We need 4,000 screws a year to drive the piston of an electronic pipette. A geared motor turns the screw, and a nut that cannot turn travels along it. Depths count downwards from the lower face of the thrust bearing.

- Bearing: only its inner ring, 2 mm bore and 3 mm outside, may be touched. It takes up to 7.6 N from the screw.
- Motor shaft: 2 mm, reaching 4 mm deep, with a flat 0.7 mm from its axis between 0.5 and 4 mm. Torque up to 6 mNm.
- Nut: 4-40 UNC thread (2.845 x 0.635 mm), 4.3 mm long, starting 1.2 mm under its top face. That face travels between 6 and 21.5 mm deep, and the screw must stop it at 6 mm. The nut is closed 21 mm under its top.
- The screw goes in from above through a 5.04 mm hole. Tools reach it from the front.
- One step, 1/320 turn, may move the nut 4.2 µm at most.

With the nut's thread, a step is 0.635 mm / 320 = 1.98 µm, under half of what is allowed. That leaves room for a rolled thread, which is cheaper than a ground one. The screw is turned from stainless bar on a sliding-head lathe, with its hub in one piece, and its thread is then rolled. Heading it from the thread's 2.43 mm wire won't do: the hub would take about 24 mm of wire, nearly ten diameters, and two blows upset only about five. The hub's bore is then reamed with the screw held by its thread, so that shaft and thread run true to each other.

The hub is 4.9 mm across to pass the 5.04 mm hole. This leaves 1.45 mm of wall, about four turns for the M1.6 set screw that bears on the shaft's flat. A boss 2.8 mm across and 0.3 mm high touches the bearing's inner ring and keeps the hub off the outer one.

The hub's underside lies 6 mm deep and is the nut's upper stop. Below it the screw is 20.5 mm long. With the nut at its lowest, about 3.5 mm of thread still engages; at its highest, the screw's end stays 0.5 mm clear of the nut's closed end.

The part in FreeCAD (millimetres):

```python
"""Lead screw. Z points up from the hub's underside, 6 mm below the bearing's lower face; the front is at -Y."""

import FreeCAD as App
import Part
from FreeCAD import Vector

SCREW_D = 2.845
BLANK_D = 2.43
SCREW_L, RUN_OUT, HUB_D, HUB_L, HUB_BOSS, SET_SCREW, SET_D = 20.5, 1, 4.9, 6, 2.8, 3.6, 1.6
SHAFT_D = 2
SHAFT_IN = 4


def turned(*profile):
    """A solid of revolution about Z through (radius, height) points."""
    points = [Vector(radius, 0, height) for radius, height in profile]
    face = Part.Face(Part.makePolygon(points + points[:1]))
    return face.revolve(Vector(0, 0, 0), Vector(0, 0, 1), 360)


def pin_y(diameter, z, start, end):
    """A cylinder from y = start to y = end."""
    return Part.makeCylinder(diameter / 2, end - start, Vector(0, start, z), Vector(0, 1, 0))


r, hub, bore, boss = SCREW_D / 2, HUB_D / 2, HUB_L - SHAFT_IN - 0.7, HUB_L - 0.3
screw = turned((0, -SCREW_L), (r - 0.35, -SCREW_L), (r, 0.35 - SCREW_L), (r, -RUN_OUT), (BLANK_D / 2, -RUN_OUT), (BLANK_D / 2, 0), (hub, 0), (hub, boss), (HUB_BOSS / 2, boss), (HUB_BOSS / 2, HUB_L),
               (SHAFT_D / 2, HUB_L), (SHAFT_D / 2, bore), (0, bore - 0.55))
screw = screw.cut(pin_y(SET_D, SET_SCREW, -hub - 1, 0))

result = screw
Part.show(result)
```
